Post insulators on a 10 kV transformer stand out level from the upper frame channels, whose open sides face outward. Each insulator needs a seat at the edge of a channel's top flange. Sizes are in mm, with heights from the top of that flange.

- The flange is 10 thick and ends in a plain edge. Below it, the channel is open for 160.
- The insulator is 55 in diameter and 130 long. Its axis is level, 28 below the flange's top, and its end has an M10 thread 23 deep. The whole end must be backed.
- The screw is fitted and tightened from inside the channel.
- Worst load: in a short circuit, neighbouring busbars 550 apart push each other with 2 × 10⁻⁷ × 61,000² × 0.35 / 0.55 = 470 N. Allow 500 N sideways, 137 out from the seat.
- Indoor air, cleaned yearly.
- Six in each transformer, so 1,800 a year.

The axis lies 18 below the flange's underside, so the seat must hang from the flange's edge. A flat plate does it: 6.35 thick S235, laser-cut, welded across the edge with its top flush, and painted.

At 60 x 58 it backs the whole 55 end, with 2.5 to spare at the sides and below and 0.5 at the top. The lower corners are rounded to 20, which still keeps them outside the insulator's circle.

The side load twists the plate below the weld with 500 × 137 = 69 N·m. Taken by the plate alone, that is 69,000 / (0.31 × 60 × 6.35²) = 92 MPa in shear, against about 135 at yield.

The hole of 11 passes an M10 x 25 screw. Through a 2.5 washer and the plate, it goes 16 into the 23 of thread. The plate covers only 48 of the channel's 160 opening, so a hand and spanner still reach the head.

CAD program (CadQuery, mm):

```python
"""Insulator plate."""

import cadquery as cq

CLEAR = {4: 4.5, 6: 6.6, 8: 9, 10: 11, 12: 13.5, 16: 18}
CHANNEL_H = 180
UPPER_Z = 1172
UPPER_TOP = UPPER_Z + CHANNEL_H / 2
PLATE_T = 6.35
SEAT_W, SEAT_H, SEAT_R = 60, 58, 20
STANDOFF_Z = 1234

result = (
    cq.Workplane("XZ")
    .center(0, -SEAT_H / 2)
    .rect(SEAT_W, SEAT_H)
    .extrude(PLATE_T)
    .edges("|Y")
    .edges("<Z")
    .fillet(SEAT_R)
    .faces("<Y")
    .workplane(origin=(0, 0, STANDOFF_Z - UPPER_TOP))
    .hole(CLEAR[10])
)
```
